The top of a rover's radio mast is an open tube, 30 mm outside and 27 mm inside. Close it against dust and give the aerial bracket something to stand on. One a year.

From the tube's end face: a single M3 bolt crosses tube and cap 8 mm down, through the axis. The bracket is a flat plate, held from above by two M3 screws, each 7 mm from the axis on a line square to that bolt. It carries two whip aerials, the longer one 330 mm and 18 g, and shakes at up to 3 g when the rover drives.

The bracket earths the aerials' screens to the mast, so the path through your part must conduct. The cap should come off again with a hex key and a spanner.

The part has to conduct, hold two small threads and fit a round tube, which makes it a simple turned piece in bare aluminium 6061-T6, tumbled.

A plug 26.6 mm across enters the 27 mm bore. The 0.4 mm of clearance lets it slide in by hand, and its 16 mm length keeps it upright and puts the cross bolt at mid-length. A rim 32 mm across and 4 mm thick covers the tube's end and gives the bracket a flat seat.

The M3 threads are 8 mm deep. They run down into the solid plug, and stay clear of the 3.4 mm cross hole because they lie to either side of it. The loads are slight: the long aerial at 3 g makes about 0.018 × 29 × 0.165 = 0.09 N m.

CAD program (CadQuery, mm):

```python
"""Mast cap. Shuts the mast and carries the aerial plate."""

import cadquery as cq

PITCH = {3: 0.5, 4: 0.7, 5: 0.8, 6: 1.0}
CLEAR = {3: 3.4, 4: 4.5, 5: 5.5, 6: 6.6}
TUBE_WALL = 1.5
MAST_D = 30
AERIAL_SCREWS = [(0, -7), (0, 7)]
CAP_T = 4


def turned(profile):
    """Revolves a profile of (diameter, z) about z."""
    points = [(d / 2, z) for d, z in profile]
    return cq.Workplane("XZ").polyline(points).close().revolve(360, (0, 0, 0), (0, 1, 0))


def bores(d, depth, z, points):
    return cq.Workplane("XY", origin=(0, 0, z)).pushPoints(points).circle(d / 2).extrude(-depth)


def tapped(size, depth, z, points):
    """Blind threads, drilled three pitches deeper."""
    drilled = bores(size - PITCH[size], depth + 3 * PITCH[size], z, points)
    return bores(size, depth, z, points).union(drilled)


CAP_PLUG = 16


def cap_profile():
    plug = MAST_D - 2 * TUBE_WALL - 0.4
    return [(0, -CAP_PLUG), (plug - 2, -CAP_PLUG), (plug, 1 - CAP_PLUG), (plug, 0), (MAST_D + 2, 0), (MAST_D + 2, CAP_T), (0, CAP_T)]


cross_hole = (
    cq.Workplane("YZ", origin=(0, 0, -CAP_PLUG / 2))
    .circle(CLEAR[3] / 2)
    .extrude(MAST_D, both=True)
)

cap = (
    turned(cap_profile())
    .cut(cross_hole)
    .cut(tapped(3, 8, CAP_T, AERIAL_SCREWS))
)

result = cap
```
